A fuse holder's glass-epoxy tube, 30 mm outside with a 4 mm wall, hangs from a folding toggle by this fitting, which must also hold the toggle straight until the fuse melts. From the pivot, the tube's axis is 21 mm to one side and its open end 28.6 mm above; the toggle has a 6 mm pivot pin and leans 22.5 degrees away from the tube; its bars stand 27 mm apart, 18.4 mm from 33.5 mm along, and a rib between them has its flat face in line with the pivot from 10.5 to 33.5 mm. Two catch teeth, 17 mm over both, hold the fitting from the tube's side, 28.4 mm from the tube's axis and 34 to 37 mm up, against a folding moment of 2 N m, or 6 N m in a slam; once released it folds 28 degrees and stops, outdoors, 20,000 a year.

The fitting is a collar, a pivot and a catch in one, with faces at several angles. I cast it in aluminium bronze by lost wax, which gives those faces without many milling set-ups and stands the weather; the fits are machined.

The collar is 21 mm long and bored 30.3 mm, which leaves a film of glue round the tube. A 4 mm spring pin crosses the tube's side and bites 1.5 mm into its 4 mm wall, so it locks the joint without reaching the bore.

A horn, 26 mm wide, rises from the pivot and lies flat against the toggle's rib when the holder is straight. After 28 degrees of folding, heels beside the pivot meet the rib's end and stop it.

Above the horn a narrower beak, 17.4 mm wide, gives the teeth 3 mm of hold. It sits about 35 mm above the pivot, so a slam loads it with only 6 N m / 0.035 m = 170 N.

A 6.8 mm slot parts the pivot ear in two and avoids a thick lump in the casting.

The model, in OpenSCAD:

```openscad
// Hinge ferrule. Its origin is on the tube's axis, at the pivot's height, with z toward the tube's open end.
// TRUNNION_X, TRUNNION_Z, TUBE_X and PIVOT count from the middle of the product's insulator,
// CATCH_X and CATCH_TOP from the catch teeth's pin, which sits TOGGLE_L - FLIPPER_AT along the toggle from the pivot.

$fn = 96;

TRUNNION_X = -118;
TRUNNION_Z = 209.5;
LEAN = 22.5;
TOGGLE_L = 57.5;
FOLD = 28;
BAR_IN = 13.5;
HUB_IN = 9.2;
HUB_LENGTH = 24;
RIB_FROM = 10.5;  // the rib that ties the bars and stops the fold both ways
EAR_R = 7.5;
PIVOT_D = 6;
PIVOT_PLAY = 0.4;
SIDE_PLAY = 0.5;
FLIPPER_AT = 14.5;
CATCH_X = -9;
CATCH_TOP = -3;
TUBE_X = -161;
TUBE_D = 30;
GLUE = 0.3;
// hinge ferrule, about the pivot's height
COLLAR_D = 35;
COLLAR_FROM = -5.5;
COLLAR_TO = 15.5;
EAR_IN = 3.4;
EAR_SLOT = 9.5;
COLLAR_PIN = [15.5, 12];  // driven from the far side
LOCK_PIN_D = 4;
DOWEL_L = 16;

function polar(start, length, angle) = start + length * [cos(angle), sin(angle)];

// A point measured across and along the toggle, or another line that leans.
function leaning(start, across, along, lean = LEAN) =
    polar(polar(start, across, -lean), along, 90 - lean);

PIVOT = polar([TRUNNION_X, TRUNNION_Z], TOGGLE_L, 270 - LEAN);
PIVOT_X = PIVOT[0] - TUBE_X;

function xy(c) = [c[0], c[1]];
function unit(v) = v / norm(v);

// The arc that rounds corner p between its neighbours a and b.
function arc(a, p, b, r, steps = 16) =
    let (
        u = unit(a - p),
        v = unit(b - p),
        half = acos(u * v) / 2,
        centre = p + unit(u + v) * r / sin(half),
        first = p + u * r / tan(half) - centre,
        from = atan2(first[1], first[0]),
        sweep = (cross(v, u) > 0 ? 1 : -1) * (180 - 2 * half)
    )
    [for (i = [0:steps]) polar(centre, r, from + sweep * i / steps)];

// An outline from corners [x, y] or [x, y, radius].
module rounded(corners) {
    n = len(corners);
    polygon([
        for (i = [0:n - 1])
            let (c = corners[i])
            each len(c) == 3
                ? arc(xy(corners[(i + n - 1) % n]), xy(c), xy(corners[(i + 1) % n]), c[2])
                : [c]
    ]);
}

// An outline in x and z, thickened to both sides of the middle.
module upright(half_width) {
    rotate([90, 0, 0])
        linear_extrude(height = 2 * half_width, center = true)
            children();
}

pivot = [PIVOT_X, 0];
horn = TOGGLE_L - HUB_LENGTH - 1;
heel = polar(polar(pivot, RIB_FROM, 90 - LEAN - FOLD), 4.5, -LEAN - FOLD);

module ears() {
    // the horn bears on the toggle's rib when closed, the heels when folded
    upright(BAR_IN - SIDE_PLAY) {
        rounded([
            [0, COLLAR_FROM],
            [PIVOT_X - EAR_R, COLLAR_FROM],
            [PIVOT_X, -EAR_R + 0.1],
            leaning(pivot, EAR_R, 0),
            heel,
            leaning(pivot, 1.5, RIB_FROM - 1),
            leaning(pivot, 0, RIB_FROM - 1),
            leaning(pivot, 0, horn),
            concat(leaning(pivot, -5.5, horn), 1),
            [COLLAR_D / 2 + 1, COLLAR_TO, 1],
            [0, COLLAR_TO]
        ]);
        translate(pivot)
            circle(EAR_R);
    }

    // the beak that the catch teeth hook
    upright(HUB_IN - SIDE_PLAY)
        translate(leaning(pivot, 0, TOGGLE_L - FLIPPER_AT))
            rounded([
                [CATCH_X, CATCH_TOP, 0.5],
                [CATCH_X + 3.2, CATCH_TOP, 1],
                leaning([0, 0], 0, -7.5),
                leaning([0, 0], 0, -12),
                [CATCH_X, -10]
            ]);
}

module collar() {
    rotate_extrude()
        rounded([
            [0, COLLAR_FROM],
            [COLLAR_D / 2, COLLAR_FROM, 0.8],
            [COLLAR_D / 2, COLLAR_TO, 0.8],
            [0, COLLAR_TO]
        ]);
}

difference() {
    union() {
        difference() {
            ears();
            translate([PIVOT_X - COLLAR_D / 2, -EAR_IN, EAR_SLOT - COLLAR_D])
                cube([COLLAR_D, 2 * EAR_IN, COLLAR_D]);
        }
        collar();
    }

    // tube
    cylinder(h = 2 * TOGGLE_L, d = TUBE_D + GLUE, center = true);

    // pivot
    translate([PIVOT_X, 0, 0])
        rotate([90, 0, 0])
            cylinder(h = 2 * BAR_IN, d = PIVOT_D + PIVOT_PLAY, center = true);

    // lock pin
    translate([COLLAR_PIN[0], -DOWEL_L / 2, COLLAR_PIN[1]])
        rotate([-90, 0, 0])
            cylinder(h = COLLAR_D, d = LOCK_PIN_D);
}
```
